Each of two upright pivots in the ride runs in a pair of bearings, one on an upper plate and one under a lower plate. At one pivot the lower plate hangs from your part alone.

Datum is the pivot axis at the lower plate's top face. The upper plate's underside is 74 mm above. Your part stands between them with its middle at (60, -32), where the plates have room for a foot 40 mm square. A lever hub of 20 mm radius turns round the axis.

The lower bearing pushes with up to 2.9 kN, level and within 15 degrees of x, at a point 26 mm below the datum. Both plates are mild steel, and everything is painted together afterwards. Quantity: 120 a year.

This is a short cantilever. The force acts 26 + 74 = 100 mm below the upper plate, so the top joint sees 2.9 kN x 0.1 m = 290 N m. At 15 degrees the force passes 46 mm beside the part, and twists it with about 135 N m.

A closed tube handles both. I take 38.1 mm square S235 tube with a 2.4 mm wall, which just fits the 40 mm foot. Bending gives 290 000 / 3660 = 79 MPa, under 100 at a corner, and the twist about 22 MPa of shear, well below yield.

It is sawn square at 74 mm and welded to both plates. The saw cut sets the distance between the bearings, so the ends must be parallel. The hub passes more than 20 mm away.

CAD program (FreeCAD, mm):

```python
"""Pivot spacer. It is drawn lying along x, with the origin in the middle of its lower end; in place it stands upright, with that point at (60, -32) from the pivot axis, on the lower plate."""

import FreeCAD as App
import Part
from FreeCAD import Vector

SQUARE = (38.1, 38.1, 2.4)
PIVOT_SPAN = 74  # a sawn length along its own x


def rounded_bar(length, wide, high, radius):
    bar = Part.makeBox(length, wide, high, Vector(0, -wide / 2, -high / 2))
    long_edges = [e for e in bar.Edges if e.BoundBox.XLength > length / 2]
    return bar.makeFillet(radius, long_edges)


wide, high, wall = SQUARE
outside = rounded_bar(PIVOT_SPAN, wide, high, 1.5 * wall)
inside = rounded_bar(PIVOT_SPAN, wide - 2 * wall, high - 2 * wall, 0.5 * wall)

result = outside.cut(inside)
Part.show(result)
```
